Two of these hold the front plate of a toy rover to its body. The plate also hooks into the body lower down, and would come off if it could rise 2 mm.

Measured from the plate's outer seat, inward:

- a 5.2 mm hole through 2.8 mm of plate; the seat around it is 9.5 mm across;
- then a 4.4 mm hole through 1.4 mm of body wall, with an open bay behind;
- a 5 N lift at the toy's nose puts 2.5 N across each fastener;
- the plate must sit without rattle, although mouldings vary;
- fitted once, by hand, from outside; the outside stays in view and in reach of children;
- 200,000 a year.

The plug has to go in by hand from outside, so it is a split peg that springs out behind the wall. It is injection moulded, parted along its axis so that barbs and slit draw freely.

The barbs start 4.35 mm below the head, and plate and wall together are 4.2 mm. That leaves 0.15 mm, so they still spring out when mouldings run thick. Sprung lands press 0.15 mm into the 4.4 mm hole on each side and take up the rattle. The root swells to 5.1 mm to fit the mouth of the plate's larger hole, and so carries the 2.5 N across it.

Each prong is 1.1 mm thick, about 4.5 mm long, and bends 0.5 mm going in: 1.5 × 1.1 × 0.5 / 4.5² = 4 %. Acetal takes that once; ABS would be overstrained.

The head is 9.5 mm across to cover the seat, 1.6 mm thick, with a bevelled rim.

The model, in build123d:

```python
"""Plug."""

from math import radians, tan
from build123d import *

wall = 1.6
draft = 0.6
barb = 0.35
barb_length = 1.3
barb_rake = 0.1
snap_room = 0.15  # behind the barbs of a split peg that is pushed home
stiff_preload = 0.15
floor_z = 36
plug_z = 55
plug_d = 9.5
plug_boss = 1.2
plug_shank, plug_pilot, plug_prong, plug_barb = 4.4, 5.2, 1.1, barb + stiff_preload
CUT, KEEP = Mode.SUBTRACT, Mode.INTERSECT
SIDES = (1, -1)


def across(axis, at):
    """The sketch plane square to an axis: (y, z) across x, (x, z) across y, (x, y) across z."""
    return {"x": Plane.YZ.offset(at), "y": Plane.XZ.offset(-at), "z": Plane.XY.offset(at)}[axis]


def along(axis, sign=1):
    return Vector(*(sign * (name == axis) for name in "xyz"))


def outline(points, radius=0):
    with BuildSketch() as sketch:
        Polygon(*points, align=None)
        if radius:
            fillet(sketch.vertices(), radius)
    return sketch.sketch


def rect(u, v, radius=0):
    return outline([(u[0], v[0]), (u[1], v[0]), (u[1], v[1]), (u[0], v[1])], radius)


def lean(depth):
    """How far a drafted wall leans over that depth."""
    return depth * tan(radians(draft))


def pad(profile, axis, start, *ends, taper=0, edge=0, mode=Mode.ADD):
    """Extrudes a profile from start to each end along an axis; with taper its sides lean in toward the ends, and edge rounds them off."""
    plane = across(axis, start)
    profile = outline(profile) if isinstance(profile, list) else profile
    prisms = []
    for end in ends:
        way = along(axis, 1 if end > start else -1)
        for face in profile.faces():
            prism = Solid.extrude(plane * face, way * abs(end - start))
            walls = [f for f in prism.faces() if abs(f.normal_at().dot(way)) < 0.01]
            prism = prism.draft(walls, Plane(plane.origin, z_dir=way), taper) if taper else prism
            prisms.append(prism.fillet(edge, prism.faces().sort_by(Axis((0, 0, 0), way))[-1].edges()) if edge else prism)
    add(prisms[0].fuse(*prisms[1:]) if mode == KEEP and prisms[1:] else prisms, mode=mode)


def turn(profile, axis, at=(0, 0), mode=Mode.ADD):
    """Revolves (radius, position) points about a line along an axis."""
    origin = across(axis, 0).from_local_coords(at)
    seam = (along("xyz"[("xyz".index(axis) + 1) % 3]) * 2 + along("xyz"[("xyz".index(axis) + 2) % 3])).normalized()
    plane = Plane(origin, x_dir=seam, z_dir=seam.cross(along(axis)))
    revolve(plane * (outline(profile) if isinstance(profile, list) else profile), Axis(origin, along(axis)), mode=mode)


def split_peg(d, axis, start, seat, pull, prong, preload=0, pilot=0, barb=barb, barb_length=barb_length):
    """A peg for a bore d, slit along the mould's pull into two prongs, each with a barb behind the seat and, with preload, a land that presses on the bore.
    Barb and land are the bore's own circle moved outward, so a prong gives no further than they stand out. With pilot, the prongs swell to fit that bore at their root."""
    way, r, half = (1 if seat > start else -1), d / 2, d / 2 - prong
    flex = next(name for name in "xyz" if name not in (axis, pull))
    local = lambda normal, point: tuple(across(normal, 0).to_local_coords(point))[:2]
    tip = seat + way * barb_length
    with BuildPart() as peg:
        turn([(0, start), (r - 0.05, start), (r - 0.05, seat + way * 0.3), (0, seat + way * 0.3)], axis)
        if pilot:
            turn([(0, start), (pilot / 2 - 0.05, start), (pilot / 2 - 0.05, start + way * 0.6), (r - 0.1, seat - way * wall), (0, seat - way * wall)], axis)
        head = [(0, seat), (r - barb, seat), (r, seat + way * barb_rake), (r, seat + way * 0.35), (r - barb - 0.2, tip), (0, tip)]
        land = [(0, seat - way * 1.3), (r - 0.3, seat - way * 1.3), (r, seat - way * 0.7), (r, seat + way * 0.2), (0, seat + way * 0.2)]
        for s in SIDES:
            turn(head, axis, local(axis, along(flex, s) * barb))
            if preload:
                turn(land, axis, local(axis, along(flex, s) * preload))
        corners = [local(pull, along(flex, s) * half + along(axis) * at) for s, at in zip(SIDES, (start + way * 0.05, tip + way))]
        pad(rect(*map(sorted, zip(*corners)), 0.4), pull, -d, d, mode=CUT)
    add(peg.part)


with BuildPart() as plug:
    turn([(0, 0), (plug_d / 2, 0), (plug_d / 2, 1.3), (plug_d / 2 - 0.5, wall), (0, wall)], "y")
    pad(rect((-6, 6), (0, wall)), "z", 0, -6, 6, taper=draft, mode=KEEP)
    # The barbs spring out behind the drafted inner face of the body wall; the lands grip its bore, and keep the plate pushed home
    split_peg(plug_shank, "y", 0.1, lean(plug_z - floor_z) - plug_boss - 2 * wall - snap_room, "z", plug_prong, stiff_preload, plug_pilot, plug_barb)

result = plug.part
```
